Four rollers keep a battery trolley between the rails by running on the rail heads' inner faces. Heights count from the rail top.

- Each roller's axis is upright, 20 mm from the rail's inner face at nominal gauge. That face is straight from 13 mm down; above, the rail's corner is rounded.
- It turns on a 608 bearing (8 x 22 x 7) that lies 12.3 to 19.3 mm below the rail top. The screw's head, 13 mm wide and 5.5 mm high with a 4 mm hexagon, sits under the bearing and must be reached from below.
- The trolley is lowered straight on the track. Two of the rollers then hang up to 11 mm too far outward and must find their own way in.
- Nothing may reach deeper than 40 mm.
- Side load is 45 N at 480 rpm.
- No current may pass from rail to trolley. Summer heat and water occur.
- 240 a year.

The roller must insulate, run wet and slide over the rail's edge as it enters. Acetal does all three and turns well from rod. At 240 a year that needs no mould.

The running band is 40 mm across and reaches from 8 to 17 mm down, so it bears on the straight part of the rail's face. Below it a cone narrows to 10 mm at 38 mm down. With the axis 11 mm too far out, the tip's edge is 16 mm from the nominal axis. At nominal gauge the rail is 20 mm away, so the tip enters and the cone pushes the roller in. On track 10 mm narrower the tip first meets the rail's rounded corner; whether it slides off there is to be tested.

Acetal loses its press fit in the heat, so I don't rely on one. The bearing sits in a 21.9 mm seat between a lip below and a circlip above, in a 23 mm groove. An 18 mm room under the bearing clears the screw's head, and a 5 mm hole through the tip lets the key in.

CAD program (FreeCAD, mm):

```python
"""Guide roller. Acetal loses its press fit in the heat, so a lip and a circlip shut the bearing in. The key reaches the pin's head through the tip."""

import FreeCAD as App
import Part
from FreeCAD import Vector

ROLLER_BEARING = (8, 22, 7, 12.5)  # 608
LEAD_IN = 0.5
ROLLER_D, ROLLER_TOP, ROLLER_BAND = 40, -8, -17
ROLLER_TIP_D, ROLLER_TIP = 10, -38  # a cone as deep as a wheel's flange leads each roller in between the rails
ROLLER_GROOVE, ROLLER_PIN_L = (23, 1.1), 25  # DIN 472, 22
ROLLER_LIP_D, ROLLER_FLOOR, ROLLER_KEY_D = 18, -26, 5
CARRIER_LOW = 6


def disc(d, low, high):
    return Part.makeCylinder(d / 2, high - low, Vector(0, 0, low))


def chamfered(points):
    """A turned piece's (diameter, z) corners; a third number is the corner's chamfer."""
    corners = []
    for before, here, after in zip(points[-1:] + points[:-1], points, points[1:] + points[:1]):
        corner = Vector(here[0] / 2, 0, here[1])
        corners += [corner + (Vector(p[0] / 2, 0, p[1]) - corner).normalize() * here[2] for p in (before, after)] if len(here) == 3 else [corner]
    return [(round(2 * c.x, 4), round(c.z, 4)) for c in corners]


def half_section(points):
    corners = [Vector(d / 2, 0, z) for d, z in chamfered(points)]
    return Part.Face(Part.makePolygon(corners + corners[:1]))


def turned(points):
    return half_section(points).revolve(Vector(0, 0, 0), Vector(0, 0, 1), 360)


ROLLER_SEAT_D = ROLLER_BEARING[1] - 0.1
SPACER_Z = CARRIER_LOW - ROLLER_PIN_L + ROLLER_BEARING[2] - 0.3
BEARING_LOW = SPACER_Z - ROLLER_BEARING[2]
GUIDE_ROLLER = [(ROLLER_KEY_D, ROLLER_TIP), (ROLLER_TIP_D, ROLLER_TIP), (ROLLER_D, ROLLER_BAND), (ROLLER_D, ROLLER_TOP, 1), (ROLLER_SEAT_D, ROLLER_TOP, LEAD_IN),
                (ROLLER_SEAT_D, BEARING_LOW), (ROLLER_LIP_D, BEARING_LOW), (ROLLER_LIP_D, ROLLER_FLOOR), (ROLLER_KEY_D, ROLLER_FLOOR)]

roller = turned(GUIDE_ROLLER)
roller = roller.cut(disc(ROLLER_GROOVE[0], SPACER_Z, SPACER_Z + ROLLER_GROOVE[1]))

result = roller
Part.show(result)
```
